Four identical members cross one another, carry a quadcopter's motors and wall its electronics cell. Design that member; 2,000 a year.

Stations run from its middle, heights from the cell floor.
- Cell plates, 1.5 mm thick, lie below 0 and above 12 mm. At stations ±17.7 they have slots 5.4 x 1.6 mm.
- There two of its fellows cross it, 12.3 degrees off square.
- At stations ±69.7, motor plates 1.5 mm thick lie below 0 and above 5 mm, with slots 7.2 x 1.6 mm. A motor's foot sits flat on the upper one.
- In plan, the motor stations lie 12.5 mm inward of the middle and are turned 15 degrees.
- Each motor lifts with 4 N, shared by two members.
- Leads of 1.2 and 1.8 mm must enter the cell past it.
- It lies in propeller wash, so it must be narrow.

Narrow and stiff means thin sheet on edge: 1.5 mm phenolic laminate, laser-cut flat in one contour. It is sprung to its curve at assembly. At 165 mm radius that strains it by 0.75/165 = 0.45%, about 36 MPa at 8 GPa, and the spring keeps its tabs seated.

The band is about 5 mm high. It runs low through one crossing and climbs to run high through the other, so four equal pieces can weave. Leads pass over the low end and under the arches of the high one. A lift of 2 N at 52 mm adds 19 MPa.

Posts 6.4 mm wide fill the 12 mm at each crossing. One lap notch opens upward, the other downward. A 1.5 mm strip at 12.3 degrees needs 1.86 mm, so the notches are 2.2 mm wide, with flared mouths for twisting the grid together.

The upper motor tabs are 1.2 mm high and end inside their plate, clear of the motor's foot.

CAD program (build123d, mm):

```python
"""Arm strip. Drawn as it is sprung between its motor plates; free, it is flat."""

import math
from build123d import *

SHEET = 1.5
LEAD_IN = 0.3
CELL_H = 12
MOTOR_R = 68.3
CROSS_R = 25
BOW_R, BOW_ANGLE = 165, 15  # an arc in the middle, straight beyond it
STRIP_END = 82
BAND = 5
POST_W, POST_TAB, LAP_W, LAP_PLAY, LAP_ROOT = 6.4, 4.2, 2.2, 0.2, 0.5
MOTOR_TAB, MOTOR_TAB_UP = 6, SHEET - 0.3  # the upper tab ends inside its plate, so that the motor's foot seats on the plate alone
RAMP_LOW, RAMP_TOP, RAMP_OUT, RAMP_END = -8.5, 11.5, 22, 55
ARCH_IN, ARCH_OUT = 8, 6.5
TOE_START, TOE_TOP, TOE_DROP = 77, 1.8, 1.2
CROSS_U = CROSS_R / math.sqrt(2)
CROSS_ANGLE = math.degrees(math.asin(CROSS_U / BOW_R))
CROSS_S = BOW_R * math.radians(CROSS_ANGLE)
BOW_S = BOW_R * math.radians(BOW_ANGLE)
BOW_APEX = CROSS_U + BOW_R * (1 - math.cos(math.radians(CROSS_ANGLE)))
MOTOR_S = BOW_S + (MOTOR_R - BOW_R * math.sin(math.radians(BOW_ANGLE))) / math.cos(math.radians(BOW_ANGLE))


def rounded_polygon(corners):
    """A face through (x, y, radius) corners."""
    with BuildSketch(mode=Mode.PRIVATE) as outline:
        with BuildLine():
            Polyline(*[c[:2] for c in corners], close=True)
        make_face()
        for x, y, radius in corners:
            if radius:
                fillet(outline.vertices().sort_by_distance((x, y, 0))[0], radius)
    return outline.sketch


def on_bow(s):
    """The place of station s on a bowed strip: x along it, y outward, from its middle."""
    angle = max(-BOW_S, min(BOW_S, s)) / BOW_R
    arc = Location((BOW_R * math.sin(angle), BOW_R * (math.cos(angle) - 1), 0), (0, 0, -math.degrees(angle)))
    return arc * Pos(s - angle * BOW_R, 0)


def strip_side(along=lambda s: s):
    """The band runs low through one crossing and high through the other, so that four equal strips weave."""
    post, tab, c = POST_W / 2, POST_TAB / 2, CROSS_S
    lower = [(-STRIP_END, -TOE_DROP, 0), (-TOE_START + 1, 0, 6), (-c - tab, 0, 0), (-c - tab, -SHEET, LEAD_IN), (-c + tab, -SHEET, LEAD_IN), (-c + tab, 0, 0),
             (RAMP_LOW, 0, 15), (c - post, ARCH_IN, 3), (c - post, 0, 0), (c - tab, 0, 0), (c - tab, -SHEET, LEAD_IN), (c + tab, -SHEET, LEAD_IN), (c + tab, 0, 0),
             (c + post, 0, 0), (c + post, ARCH_OUT, 3), (RAMP_END, 0, 60), (TOE_START - 1, 0, 6), (STRIP_END, -TOE_DROP, 0)]
    upper = [(STRIP_END, TOE_TOP, 0.8), (TOE_START, BAND, 5), (RAMP_END, BAND, 60), (RAMP_OUT, CELL_H, 8), (c + tab, CELL_H, 0), (c + tab, CELL_H + SHEET, LEAD_IN),
             (c - tab, CELL_H + SHEET, LEAD_IN), (c - tab, CELL_H, 0), (RAMP_TOP, CELL_H, 12), (RAMP_LOW, BAND, 12), (-c + post, BAND, 3.5), (-c + post, CELL_H, 0),
             (-c + tab, CELL_H, 0), (-c + tab, CELL_H + SHEET, LEAD_IN), (-c - tab, CELL_H + SHEET, LEAD_IN), (-c - tab, CELL_H, 0), (-c - post, CELL_H, 0),
             (-c - post, BAND, 4), (-TOE_START, BAND, 5), (-STRIP_END, TOE_TOP, 0.8)]
    return rounded_polygon([(along(s), z, r) for s, z, r in lower + upper])


LAPS = ((-CROSS_S, 1), (CROSS_S, -1))  # station of each lap notch, and whether it opens upward or downward


def lap_notch(way):
    """A half lap with a round root and a flared mouth."""
    half, mouth = LAP_W / 2, CELL_H / 2 + SHEET
    flank = [(half, -LAP_PLAY, LAP_ROOT), (half, mouth - 2 * LEAD_IN, 0), (half + LEAD_IN, mouth, 0), (half + LEAD_IN, mouth + 1, 0)]
    return rounded_polygon([(side * x, CELL_H / 2 + way * z, r) for side in (way, -way) for x, z, r in flank[::side * way]])


side, notches = strip_side(lambda s: on_bow(s).position.X), [on_bow(s) * (Plane.XZ * lap_notch(way)) for s, way in LAPS]
with BuildPart() as strip:
    with BuildSketch(Plane.XY.offset(-SHEET)):
        with BuildLine():
            for y in (-SHEET / 2, SHEET / 2):
                spots = [(on_bow(s) * Pos(0, y)).position for s in (-STRIP_END, -BOW_S, 0, BOW_S, STRIP_END)]
                Line(*spots[:2])
                ThreePointArc(*spots[1:4])
                Line(*spots[3:])
            for s in (-STRIP_END, STRIP_END):
                Line(*[(on_bow(s) * Pos(0, y)).position for y in (-SHEET / 2, SHEET / 2)])
        make_face()
    extrude(amount=CELL_H + 2 * SHEET)
    extrude(Plane.XZ * side, amount=BOW_APEX, both=True, mode=Mode.INTERSECT)
    with BuildSketch(*[Plane(on_bow(s) * Pos(0, 0, -SHEET) * Plane.XZ.location) for s in (-MOTOR_S, MOTOR_S)]):
        RectangleRounded(MOTOR_TAB, SHEET + BAND + MOTOR_TAB_UP, LEAD_IN, align=(Align.CENTER, Align.MIN))
    extrude(amount=SHEET / 2, both=True)
    for notch in notches:
        extrude(notch, amount=SHEET, both=True, mode=Mode.SUBTRACT)

result = strip.part
```
